Sheets on our plasma table lie on upright slats that the arc slowly destroys. Design the slat: 34 a table, 3400 a year plus spares, changed by hand without tools.

Heights are from the floor, x from the table's centre.

- The sheet rests at 770 and spans x = ±762. One slat takes up to 183 N of it. Contact should be small, so that little metal lies under the cut.
- Three 40 mm wide tubes at x = 0 and ±490 carry the slat, tops at 713.
- Combs at x = ±848 keep it upright: 3 mm webs, top at 760, with slots 3.4 wide down to 731. Each comb may stand 4 mm out of place.
- The combs' feet and the frame's ledge reach 720 from x = 829 outward.
- The frame's walls are at x = ±900.

Slats get hot and grow.

A part that is burnt away should be cheap and flat, so the slat is 3 mm S235, laser-cut and left bare; a coating would only burn off.

The top has 50 teeth at 36 pitch, 25 deep, so the sheet touches points. Below them 32 mm of height remains between the tubes. Beyond the outer tube the sheet overhangs 272 mm: 0.12 × 272² / 2 = 4400 N mm, or 9 MPa in a 3 × 32 section.

From x = 822 outward the lower edge steps up to 724, clear of ledge and comb feet. A notch over each comb is 16 wide for a 3 mm web, which leaves 6.5 mm each side for misplaced combs and heat. A comb 4 mm too far in takes all but 2.5 mm, which the slat outgrows only once it is 2.5 / (848 × 0.000012) = 246 K warmer. A notch 12 wide would leave 0.5 mm there, enough for just 49 K. The notch's top is at 732, 1 mm above the slot's floor, so the tubes carry the load.

At 1780 long, each end has 10 mm to the wall, so the notches limit its growth first. The slat is symmetric and drops in either way round.

The part in build123d (millimetres):

```python
"""Slat, lying flat: x from the table's centre, y up from its lower edge, which stands 713 above the floor."""

from build123d import *

STRIP = 3  # the slat's thickness
MEMBER_Z = 713
SLAT_L = 1780
SLAT_TOP = 770
TOOTH_PITCH, TOOTH_DEEP, TEETH = 36, 25, 50
SLAT_STEP_X = 822
SLAT_STEP_Z = 724
SLAT_SEAT_Z = 732
SLAT_NOTCH = 16  # over a comb's 3 mm web: 6.5 each side, 4 for the comb's misplacement and 2.5 for the hot slat's growth
HOLDER_X = 848


def outline(corners):
    """A flat shape through corners (x, y) or (x, y, radius)."""
    with BuildSketch() as shape:
        Polygon(*[c[:2] for c in corners], align=None)
        for x, y, radius in [c for c in corners if len(c) == 3]:
            fillet(shape.vertices().sort_by_distance((x, y, 0))[0], radius)
    return shape.sketch


def slat_corners():
    """A slat's outline, from its lower edge: stepped over the ledges, notched over the holders, toothed on top."""
    top, step, seat, end = SLAT_TOP - MEMBER_Z, SLAT_STEP_Z - MEMBER_Z, SLAT_SEAT_Z - MEMBER_Z, SLAT_L / 2
    near, far, last_tip = HOLDER_X - SLAT_NOTCH / 2, HOLDER_X + SLAT_NOTCH / 2, (TEETH - 1) / 2 * TOOTH_PITCH
    under = [(SLAT_STEP_X, 0), (SLAT_STEP_X, step), (near, step), (near, seat), (far, seat), (far, step), (end, step),
             (end, top - (end - last_tip) * 2 * TOOTH_DEEP / TOOTH_PITCH)]
    teeth = [(last_tip - k * TOOTH_PITCH / 2, top - k % 2 * TOOTH_DEEP) for k in range(2 * TEETH - 1)]
    return [*under, *teeth, *[(-x, y) for x, y in reversed(under)]]


with BuildPart() as slat:
    with BuildSketch():
        add(outline(slat_corners()))
    extrude(amount=STRIP)

result = slat.part
```
